- Sits on each of the four tips of a toy boat's hull and gives it an eye for a cord or a peg.
- The tip is a flat pad about 11 mm wide and 1.5 mm thick, with a 3.2 mm hole through it.
- Below the pad a sleeve is pushed on from underneath. Its bore is 3.2 mm, and 4.3 mm below the pad it widens to 3.9 mm, with a ledge that something can catch behind; the sleeve ends 8.8 mm below the pad.
- The eye must take a 3.2 mm peg.
- A child may lift the whole boat by one eye: 1.3 N.
- Put on and taken off by hand, without tools.
- Wet, in sun.
- Four to a boat, 400,000 a year.

One ABS moulding does both jobs: an eye above the pad and a split stem below it.

The stem is 3.25 mm thick, snug in the 3.2 mm hole, and ends in two prongs with 0.3 mm barbs. These catch 6.0 mm below the seat, 0.2 mm past the sleeve's ledge, so they click in even when the pieces vary a little. The slit is 1 mm wide and 6 mm long. Each prong is D-shaped, with its round side 0.66 mm from the neutral axis. Squeezing it by 0.33 mm over 4.9 mm strains it by 3 × 0.66 × 0.33 / 4.9² = 2.7%. That is too much for ABS, which bears some 2.5% once and 1.5% again and again: a clip that is put on and taken off may crack at the root of its slit. It must be moulded in acetal instead, in a grade stabilised against sun; acetal bears some 6% once and 3.6% again and again. A much shorter slit would crack it.

The eye is 2.8 mm thick and 7 mm wide, with its hole 7 mm above the pad. A 7 × 5 mm foot spreads the load. The piece is moulded lying down: the stem lies in the parting, while eye and slit run along the pull, so no slides are needed.

CAD program (build123d, mm):

```python
"""Hull clip. It seats on z = 0; its eye runs along y."""

import math
from build123d import *

HOLE = 3.2
TIGHT = 0.05  # takes the shake out of a peg, which its barbs hold
PEG = HOLE + TIGHT
PEG_BODY = 4.2
PEG_SLOT = 1
PRONG_L = 6
BARB = 0.3
BARB_L = 1.1
BARB_BACK = 62  # degrees to the axis: some 30 N pull a peg out unharmed, as a kit needs
DRAFT = 0.6
LEAN = math.tan(math.radians(DRAFT))
EDGE_BLEND = 0.4
SHEET = 0.75
CLIP_W = 7
CLIP_H = 10.5
SLEEVE_GRIP = 4.5


def turned(outline):
    """A round solid along z from its (radius, z) outline."""
    with BuildPart() as part:
        with BuildSketch(Plane.XZ):
            Polygon((0, outline[0][1]), *outline, (0, outline[-1][1]), align=None)
        revolve(axis=Axis.Z)
    return part.part


def barbed(grip, d=PEG, barb=BARB, back=BARB_BACK):
    """A peg's end below z = 0, with a barb toward +x and -x."""
    r, tip, lead, inset, ramp = d / 2, -grip - BARB_L, 0.48, 0.03, barb / math.tan(math.radians(back))
    ridge = turned([(r - inset - lead, tip), (r - inset, tip + 0.75), (r - inset, -grip - ramp), (r - inset - 1.4 * barb, 0.4 * ramp - grip)])
    with BuildPart() as end:
        add(turned([(r - lead, tip), (r, tip + 0.75), (r, 0)]))
        with Locations((barb + inset, 0, 0), (-barb - inset, 0, 0)):
            add(ridge)
    return end.part


def slit(grip, length=PRONG_L, width=PEG_SLOT):
    """What parts a barbed end into two prongs, from its tip up."""
    with BuildPart() as gap:
        with BuildSketch(Plane.XZ):
            with Locations((0, -grip - BARB_L)):
                Trapezoid(width + 2 * length * LEAN, length, 90 - DRAFT, align=(Align.CENTER, Align.MIN))
        extrude(amount=PEG_BODY / 2 + 0.2, both=True)
    return gap.part


with BuildPart() as clip:
    with BuildSketch(Plane.XZ):
        Rectangle(CLIP_W, CLIP_H, align=(Align.CENTER, Align.MIN))
        fillet(vertices().group_by(Axis.Y)[-1], 1.4)
        with Locations((0, CLIP_H - CLIP_W / 2)):
            Circle(HOLE / 2, mode=Mode.SUBTRACT)
    extrude(amount=1.4, both=True)
    fillet(clip.edges().filter_by(lambda e: abs(e.center().Y) > 1 and e.center().Z > 1), EDGE_BLEND)
    with BuildSketch():
        RectangleRounded(CLIP_W, 5, 1)
    extrude(amount=2.4)
    add(barbed(2 * SHEET + SLEEVE_GRIP))
    add(slit(2 * SHEET + SLEEVE_GRIP), mode=Mode.SUBTRACT)

result = clip.part
```
